This is the piece that a guitarist's finger flicks to change pickups. It screws onto an M3.5 x 0.6 steel stud, 9 mm long, and seats on a 5 mm collar at the stud's foot; the stud's thread begins 1 mm above the collar and has a 0.35 mm lead-in at its end. The lever pivots 8.9 mm below the collar's face and leans 20° each way over a bushing that ends 5.6 mm above the pivot, so the foot must clear the bushing. A knock may put 50 N sideways on its very end. It must be comfortable to touch, withstand sweat, and come off by hand for replacement. Make 200,000 a year.

A finger needs a smooth, rounded end, and ABS moulds that cheaply in black. The shape widens from 6.5 mm at the foot to 8 mm, then closes in a 4 mm radius dome, 16 mm high in all. The mould parts at the dome's rim, the widest place, so both halves release.

A core 13 mm deep, tapering from 2.9 to 2.6 mm, avoids a solid centre that would sink. It is tapped 10 mm deep, which leaves 1 mm beyond the stud, so the foot seats on the collar first. A 3.8 mm mouth, 1.3 mm deep, clears the stud's unthreaded start.

About 7.3 mm of thread engages, two diameters. With 50 N at the top, the highest bearing pressure on the plastic is about 20 MPa, roughly half of what ABS carries.

CAD program (CadQuery, mm):

```python
"""Tip."""

import math

import cadquery as cq

STUD_D = 3.5
TIP_D, TIP_FOOT_D, TIP_L, TIP_EDGE = 8, 6.5, 16, 0.7
TIP_CORE, TIP_CORE_END, TIP_CORE_L, TIP_TAP_L, TIP_MOUTH, TIP_MOUTH_L = 2.9, 2.6, 13, 10, 3.8, 1.3

tapped = True

rim = TIP_L - TIP_D / 2
bulge = TIP_D / 2 * math.sqrt(0.5)
tip = (
    cq.Workplane("XZ")
    .lineTo(TIP_FOOT_D / 2, 0)
    .lineTo(TIP_D / 2, rim)
    .threePointArc((bulge, rim + bulge), (0, TIP_L))
    .close()
    .revolve(360, (0, 0, 0), (0, 1, 0))
    .faces("<Z")
    .edges()
    .fillet(TIP_EDGE)
)
tip = tip.cut(cq.Workplane(obj=cq.Solid.makeCone(TIP_CORE / 2, TIP_CORE_END / 2, TIP_CORE_L)))
tip = tip.cut(cq.Workplane("XY").circle(TIP_MOUTH / 2).extrude(TIP_MOUTH_L))
if tapped:
    tip = tip.cut(cq.Workplane("XY").circle(STUD_D / 2).extrude(TIP_TAP_L))

result = tip
```
